A camera cage hangs between a motor on one side and an idler on the other. On each side one clamp joins the cage's two upright tubes to the rotating flange, and the crew slides the cage up or down in it to balance the camera.

From the tilt axis, midway between the tubes, x outboard:
- Tubes: 15 mm in diameter, vertical, at y ±15.
- Flange: face at x = 12.5, 33 mm across, pilot 14 mm in diameter and 2 mm high, M3 threads at y ±3.5, z ±13. Its screws enter from the cage side.
- Grip comes from lever-drawn M3 screws, 500 N each. The levers are 12 mm wide, lie outboard and must swing past a motor 64 mm in diameter. On each side a fork arm runs rearward from the axis, outboard of the rear lever, and blocks it while the lens is level; the crew opens the rear levers with the lens turned up.
- The camera's side lies 18 mm inboard of the tubes' plane.
- Load per clamp: 37 N along the tubes, 1.5 N m about the axis.

600 a year.

Each tube gets its own slit sleeve and lever, so a small difference in diameter can't leave one loose. Even counting only the screw's 500 N on each side of the tube, friction at 0.15 holds 150 N a tube, or 300 N a clamp against 37 N.

The levers set the width. Centred at y ±38.5, their inner edges are at 32.5 mm and pass the motor's 32 mm radius. The ears that reach out there are 12.5 mm thick and 12 mm high.

A spine 34 mm high and 15.6 mm wide meets the flange, tall enough for the screws at z ±13. Their heads sit at x = 5, on 7.5 mm of metal. The sleeves are only 20 mm high, which leaves tube free for sliding. Their 2 mm walls flex each time a lever shuts, so I choose 7075.

It is milled from the solid. Holes through sleeves, ears and centre take out weight.

CAD program (CadQuery, mm):

```python
"""Tilt clamp."""

import cadquery as cq

TILT_FACE_X = 130.5
GLUE = 0.05
LEAD = 0.3  # lead-in chamfer
CLEAR = {2: 2.2, 2.5: 2.9, 3: 3.4}
BLEND = 3.2
CAGE_TUBE = 15
PILOT_D, PILOT_H = 14, 2
FLANGE_HOLES = [(x, y) for x in (-3.5, 3.5) for y in (-13, 13)]
SLIT = 1
EAR_T = 12.5  # both ears of a slit clamp and the slit
CAGE_X = 118
PAIR_Y = 15
CAP_R = 9.5
CAP_FACE = 6.5
CAP_HOLE = 7
TILT_CLAMP_H, TILT_SLEEVE_H, TILT_SPINE_W = 34, 20, 15.6
TILT_EAR_H, TILT_TOGGLE_Y, TILT_SEAT = 12, 38.5, 5  # the levers swing out past the motor
SIDES = (-1, 1)

PAIR = [(0, s * PAIR_Y) for s in SIDES]

face, tip, spine = TILT_FACE_X - CAGE_X, TILT_TOGGLE_Y + 5, TILT_SPINE_W / 2


def bores(points, d, depth):
    """Cylinders from the flange face towards -x, at (y, z) points."""
    return cq.Workplane("YZ", origin=(face, 0, 0)).pushPoints(points).circle(d / 2).extrude(-depth)


# origin on the tilt axis between the side tubes; x points at the flange
ears = (
    cq.Workplane("XY")
    .box(EAR_T, 2 * tip, TILT_CLAMP_H)
    .edges("|Z")
    .fillet(2)
    .translate((CAP_FACE - EAR_T / 2, 0, 0))
)
flange = (
    cq.Workplane("XY")
    .polyline([(0, -PAIR_Y), (face, -spine), (face, spine), (0, PAIR_Y)])
    .close()
    .extrude(TILT_CLAMP_H / 2, both=True)
)
sleeves = cq.Workplane("XY").pushPoints(PAIR).circle(CAP_R).extrude(TILT_CLAMP_H / 2, both=True)
clamp = (
    ears.union(sleeves)
    .union(flange)
    .edges("|Z")
    .filter(lambda e: e.Center().x < CAP_R - 0.5 and abs(e.Center().y) < PAIR_Y + CAP_R)  # inside corners
    .fillet(BLEND)
)

# leaves the spine, the sleeves and the ears
profile = (
    cq.Workplane("XY")
    .box(4 * face, 2 * spine, TILT_CLAMP_H)
    .union(cq.Workplane("XY").box(4 * face, 2 * 25, TILT_SLEEVE_H))
    .union(cq.Workplane("XY").box(4 * face, 2 * tip, TILT_EAR_H))
)
steps = [
    (spine, TILT_CLAMP_H / 2, 2),
    (spine, TILT_SLEEVE_H / 2, BLEND),
    (25, TILT_EAR_H / 2, BLEND),
    (tip, TILT_EAR_H / 2, 3),
]
for y, z, r in steps:
    profile = (
        profile.edges("|X")
        .filter(lambda e: abs(abs(e.Center().y) - y) < 0.01 and abs(abs(e.Center().z) - z) < 0.01)
        .fillet(r)
    )
clamp = clamp.intersect(profile)

for s in SIDES:  # seats of the screw heads
    seat = cq.Workplane("XY").box(face + TILT_SEAT, 2 * tip, TILT_CLAMP_H)
    clamp = clamp.cut(seat.translate(((TILT_SEAT - face) / 2, 0, s * (TILT_SLEEVE_H + TILT_CLAMP_H) / 2)))

clamp = (
    clamp.cut(bores([(0, 0)], PILOT_D + GLUE, PILOT_H + 0.5))
    .faces(">X")
    .edges("%CIRCLE")
    .edges(cq.selectors.RadiusNthSelector(-1))
    .chamfer(LEAD)
)
clamp = clamp.cut(bores([(0, 0)], 11, 2 * face))
clamp = clamp.cut(bores(FLANGE_HOLES, CLEAR[3], face - TILT_SEAT))

clamp = clamp.cut(
    cq.Workplane("XY").pushPoints(PAIR).circle(CAGE_TUBE / 2).extrude(TILT_CLAMP_H / 2, both=True)
)
for s in SIDES:
    slit = cq.Workplane("XY").box(SLIT, tip - PAIR_Y, TILT_CLAMP_H)
    clamp = clamp.cut(slit.translate((0, s * (PAIR_Y + tip) / 2, 0)))
clamp = clamp.cut(bores([(s * TILT_TOGGLE_Y, 0) for s in SIDES], CLEAR[3], 2 * face))
clamp = clamp.cut(bores([(s * (PAIR_Y + 1), 0) for s in SIDES], CAP_HOLE, 2 * face))
clamp = clamp.cut(bores([(s * (TILT_TOGGLE_Y - 8.5), 0) for s in SIDES], 5.5, 2 * face))

result = clamp
```
